- Links a crank to a vertical push rod that lifts a light model bird, and also keeps the bird from turning.
- Datum: the crank shaft's axis, horizontal.
- Crank pin: 2.47 mm in diameter on a 7 mm radius, with 4.3 mm between its collar and clip.
- Push rod: 1 mm wire directly above the shaft. It ends in a horizontal foot, parallel to the crank pin, that runs through this part.
- The push rod's guide is in a support whose underside is 44 mm above the datum. The less free rod below the guide, the better, as it can buckle.
- The bird may turn no more than 1.5° about the vertical.
- Load 0.5 N up or down; 11 N if the drive stalls. Around 30 turns a minute, dry.
- 600 a year.

Two demands set this part: height and heading. With 33 mm between the eyes, the upper eye stands 40 mm above the shaft at the top of the stroke. Its 2.5 mm end radius then reaches 42.5 mm, 1.5 mm below the support. A longer rod would use up that gap; a shorter one would leave more push rod unsupported and swing further than the present 12° each way.

Heading comes from thickness. The eyes are 2.5 and 1.05 mm, so the play is 0.03 mm on the pin and 0.05 mm on the foot. Over the 3.8 mm left by the countersinks that allows 0.08/3.8 rad, about 1.2°. In 2 mm sheet it would be 2.5°. The 4 mm also leaves 0.3 mm of end play on the pin.

I cut the outline from brass sheet by laser, which needs no tooling, and ream both eyes, since a laser-cut bore is too rough for these fits. Brass runs well dry on steel. About 2 mm of metal surrounds each eye.

CAD program (FreeCAD, mm):

```python
"""Connecting rod. The big end lies round the origin."""

import math
import FreeCAD as App
import Part
from FreeCAD import Vector

FINE_EDGE = 0.2
CONROD_L = 33
CONROD_T, CONROD_BIG_R, CONROD_SMALL_R = 4, 3.2, 2.5  # its long eyes keep the bird's heading within 1.2 degrees
CONROD_BIG_D, CONROD_SMALL_D = 2.5, 1.05

taper = math.asin((CONROD_BIG_R - CONROD_SMALL_R) / CONROD_L)
c, s = math.cos(taper), math.sin(taper)
big_left = Vector(-CONROD_BIG_R * c, CONROD_BIG_R * s, 0)
big_right = Vector(CONROD_BIG_R * c, CONROD_BIG_R * s, 0)
small_right = Vector(CONROD_SMALL_R * c, CONROD_L + CONROD_SMALL_R * s, 0)
small_left = Vector(-CONROD_SMALL_R * c, CONROD_L + CONROD_SMALL_R * s, 0)

big = Part.Arc(big_left, Vector(0, -CONROD_BIG_R, 0), big_right)
small = Part.Arc(small_right, Vector(0, CONROD_L + CONROD_SMALL_R, 0), small_left)
outline = Part.Wire([
    big.toShape(),
    Part.LineSegment(big_right, small_right).toShape(),
    small.toShape(),
    Part.LineSegment(small_left, big_left).toShape(),
])
rod = Part.Face(outline).extrude(Vector(0, 0, CONROD_T))

for y, eye in ((0, CONROD_BIG_D), (CONROD_L, CONROD_SMALL_D)):
    sink_r = eye / 2 + FINE_EDGE
    rod = rod.cut(Part.makeCylinder(eye / 2, CONROD_T + 2, Vector(0, y, -1)))
    rod = rod.cut(Part.makeCone(sink_r, 0, sink_r, Vector(0, y, 0)))

result = rod
Part.show(result)
```
